Before a robot lifts a part, a light sensor must confirm that the part lies in the gripper. The sensor needs a support from the gripper's beam. Datum: underside and middle line of the beam.

- Two slots in the underside, 20 mm either side of the middle line, take M8 screws.
- The ledges that carry the part are 198 mm down. The sensor looks across the beam's direction, 10 mm above them.
- The sensor is an M12 × 1 barrel of 25 g; 13 mm of thread reaches from its collar to its tip, and a nut holds it.
- Parts are 185 mm wide, centred, and must pass the sensor's tip.
- Nothing may hang lower than 210 mm, where the gripper ends.
- The robot accelerates at up to 2 g; the sensor may move 0.5 mm.
- 2,000 a year.

One bent strip links the beam to the sensor: 5 mm S235, 42 mm wide, laser-cut, bent once and zinc-plated.

The foot crosses the beam and carries two 9 mm holes, one for each slot, so the strip can't turn. It runs out to 126 mm from the middle line. With the collar on that outer face, the sensor's tip sits at 113 mm, 20 mm clear of the part.

The leg drops 200 mm. A 12.5 mm hole at 188 mm puts the sensor 10 mm above the ledges, and 12 mm of strip remains below its centre.

Stiffness sets the 5 mm. At 2 g the leg and sensor push with about 7 N, which bends the strip like 3.7 N at its end. Over a 200 mm leg and 106 mm of free foot, that moves the sensor 3.7 × (200³/3 + 200² × 106) / (210,000 × 437) = 0.28 mm.

The part in FreeCAD (millimetres):

```python
"""Sensor bracket."""

import math
import FreeCAD as App
import Part
from FreeCAD import Vector

CLEAR = {3: 3.4, 4: 4.5, 5: 5.5, 6: 6.6, 8: 9, 10: 11, 12: 13.5, 16: 17.5}
SLOT_PITCH = 40
SENSOR_W = 42
SENSOR_T = 5
SENSOR_FOOT = (-34, 126)
SENSOR_DROP = 200
SENSOR_AT = 188
SLOT_SCREWS = [(0, -SLOT_PITCH / 2), (0, SLOT_PITCH / 2)]
SENSOR_D = 12


def pierce(shape, points, d, start, end):
    """Plain holes along z."""
    return shape.cut([Part.makeCylinder(d / 2, end - start, Vector(x, y, start)) for x, y in points])


def angle_bracket(width, thickness, foot, drop):
    """A foot under z = 0 along y, bent down at its end; the inner radius is one thickness."""
    heel, toe = foot
    x = -width / 2
    inner, outer = thickness, 2 * thickness
    cy, cz = toe - outer, -outer  # centre of the bend
    c = math.sqrt(0.5)

    heel_top = Vector(x, heel, 0)
    heel_bottom = Vector(x, heel, -thickness)
    inner_start = Vector(x, cy, -thickness)
    inner_mid = Vector(x, cy + inner * c, cz + inner * c)
    inner_end = Vector(x, toe - thickness, cz)
    drop_inner = Vector(x, toe - thickness, -drop)
    drop_outer = Vector(x, toe, -drop)
    outer_start = Vector(x, toe, cz)
    outer_mid = Vector(x, cy + outer * c, cz + outer * c)
    outer_end = Vector(x, cy, 0)

    side = Part.Wire([
        Part.LineSegment(heel_top, heel_bottom).toShape(),
        Part.LineSegment(heel_bottom, inner_start).toShape(),
        Part.Arc(inner_start, inner_mid, inner_end).toShape(),
        Part.LineSegment(inner_end, drop_inner).toShape(),
        Part.LineSegment(drop_inner, drop_outer).toShape(),
        Part.LineSegment(drop_outer, outer_start).toShape(),
        Part.Arc(outer_start, outer_mid, outer_end).toShape(),
        Part.LineSegment(outer_end, heel_top).toShape(),
    ])
    return Part.Face(side).extrude(Vector(width, 0, 0))


bracket = angle_bracket(SENSOR_W, SENSOR_T, SENSOR_FOOT, SENSOR_DROP)
bracket = pierce(bracket, SLOT_SCREWS, CLEAR[8], -SENSOR_T, 0)
bracket = bracket.cut(Part.makeCylinder((SENSOR_D + 0.5) / 2, SENSOR_T, Vector(0, SENSOR_FOOT[1] - SENSOR_T, -SENSOR_AT), Vector(0, 1, 0)))

result = bracket
Part.show(result)
```
